Two upright walls close the sides of a glass lifter's battery compartment and stiffen its chassis. One drawing must serve both sides, 400 pieces a year.

From the front lower corner, x back and z up:
- The foot is welded to a thick floor plate, and the front edge to a 20 mm front wall.
- The rear wall's front face starts at x 837 and leans back 12 degrees.
- A curved hood comes down over the top. Above the wall's outer face its underside stands at z 274 at the front, 444 at x 350 and 552 at x 950. The wall must stay under it.
- Hood screws, M6, enter from outside at (34, 278) and (905, 533).
- A charger or controller of under 2 kg hangs inside on M8 screws at (600, 295) and (698, 295).
- An outrigger lug is welded outside at x 110 to 256, z 22 to 37. A bar behind the wall takes its thrust.

The wall is one flat laser-cut S355 plate, 8 mm thick. That is enough to tap M6 straight into it for the hood, with eight turns of thread and no loose nuts behind. The unit inside has its own threads, so its two holes are plain 9 mm clearance.

The top edge is a single arc of 1,770 mm radius. It runs from 271 mm high at the front to 548 at the back and stays between 0.7 mm (near x 230) and 4 mm under the hood, so the hood rests on its screws and not on the wall.

The rear edge is cut at the rear wall's 12 degrees and gives a straight weld seam. There are no bends and no countersinks, so the same piece turned over serves the other side. The lug's thrust goes into the bar behind, so it does not set the thickness.

The part in CadQuery (millimetres):

```python
"""Side wall. The sketch's x and y are the brief's x and z plus 180 and 160: the front lower corner lies at (BODY_X, DECK)."""

import math
import cadquery as cq

CLEAR = {3: 3.4, 5: 5.5, 6: 6.6, 8: 9, 10: 11, 12: 13.5, 16: 17.5, 20: 22}  # ISO 273 medium
PIVOT = (1380, 1290)
FLOOR_Z = 120
FLOOR_T = 40
BODY_X = 180
DECK = FLOOR_Z + FLOOR_T
WALL_T = 8
WALL_BOLTS = [(780, 455), (878, 455)]
LEAN = 12
COLUMN_R = 112
HOOD_CREST = (1130, 770)
HOOD_R = 1770
SHOULDER = 58
HOOD_SCREWS = [(214, 438), (1085, 693)]


def lean(z, off=0):
    """x at height z on the line through PIVOT that leans back LEAN degrees, or on a parallel line that lies off behind it."""
    return PIVOT[0] + (z - PIVOT[1]) * math.tan(math.radians(LEAN)) + off / math.cos(math.radians(LEAN))


BODY_BACK = -COLUMN_R - WALL_T  # the rear wall's front face, off the leaning line through PIVOT

hood = (
    cq.Workplane("XY")
    .center(HOOD_CREST[0], HOOD_CREST[1] - SHOULDER - 4 - HOOD_R)
    .circle(HOOD_R)
    .extrude(WALL_T)
)

wall = (
    cq.Workplane("XY")
    .polyline([
        (BODY_X, DECK),
        (lean(DECK, BODY_BACK), DECK),
        (lean(HOOD_CREST[1], BODY_BACK), HOOD_CREST[1]),
        (BODY_X, HOOD_CREST[1]),
    ])
    .close()
    .extrude(WALL_T)
    .intersect(hood)
    .faces(">Z")
    .workplane(origin=(0, 0, WALL_T))
    .pushPoints(HOOD_SCREWS)
    .hole(6)
    .pushPoints(WALL_BOLTS)
    .hole(CLEAR[8])
)

result = wall
```
